One pin ties the first crossing of a scissor tongue to the carriage that drives it. Downward from the top of the upper bar it passes that bar (2.4 mm thick, 2.7 mm bore, free to turn), a gap of 0.06 mm that it must keep, and the lower bar (2.4 mm thick, 1.98 mm hole, widened to 3.4 mm over the lowest 0.6 mm), in which it must be fast. The carriage's 2.1 mm hole then runs from 4.9 to 10.4 mm. A fixed roof lies 0.75 mm above the upper bar. The carriage pushes with up to 29 N, shared by the two bars. The toy is used indoors, and 200,000 pins are needed a year.

Three diameters do three jobs. The head, 4.6 mm wide and 0.6 mm high, keeps the upper bar on and leaves 0.15 mm under the roof, which in turn keeps the pin from rising. The shoulder is 2.6 mm across, so the upper bar turns on it with 0.1 mm of play. It is 2.46 mm long, the bar plus the gap, and lands on the lower bar; the gap is therefore set by the pin and not by how hard it is pressed.

Below, a 2 mm shank is tight in the lower bar and goes on into the carriage. The length of 10 mm leaves 0.4 mm to the bottom of the hole and 5.1 mm of engagement.

Half the load acts 3.7 mm above the carriage and half 1.6 mm above it, at the middle of the lower bar's 1.8 mm grip: 14.5 × 5.3 = 77 N mm, or 98 MPa in the shank. C10C steel carries that, and a header forms head and step from wire with no waste. The tip is chamfered to find its holes.

CAD program (CadQuery, mm):

```python
"""Slider pin. Its shank goes on into the slider, and the roof keeps it down."""

import cadquery as cq

pin_d = 2
link_thick = 2.4
link_gap = 0.06
shoulder_d = 2.6
link_head_d = 4.6
link_head = 0.6
slider_pin_length = 10


def turned(profile):
    """A half section (radius, height), revolved about Z."""
    return cq.Workplane("XZ").polyline(profile).close().revolve(360, (0, 0), (0, 1))


def pin_section(head_d, head, shoulder, d, length):
    """Half of a headed pin, with z = 0 under the head; shoulder: the diameter and length of its thicker part."""
    r, step = shoulder[0] / 2, -shoulder[1]
    return [
        (0, -length),
        (d / 2 - 0.2, -length),
        (d / 2, 0.3 - length),
        (d / 2, step),
        (r, step),
        (r, 0),
        (head_d / 2, 0),
        (head_d / 2, 0.75 * head),
        (head_d / 2 - 0.25 * head, head),
        (0, head),
    ]


def rivet_section(length):
    return pin_section(link_head_d, link_head, (shoulder_d, link_thick + link_gap), pin_d, length)


result = turned(rivet_section(slider_pin_length))
```
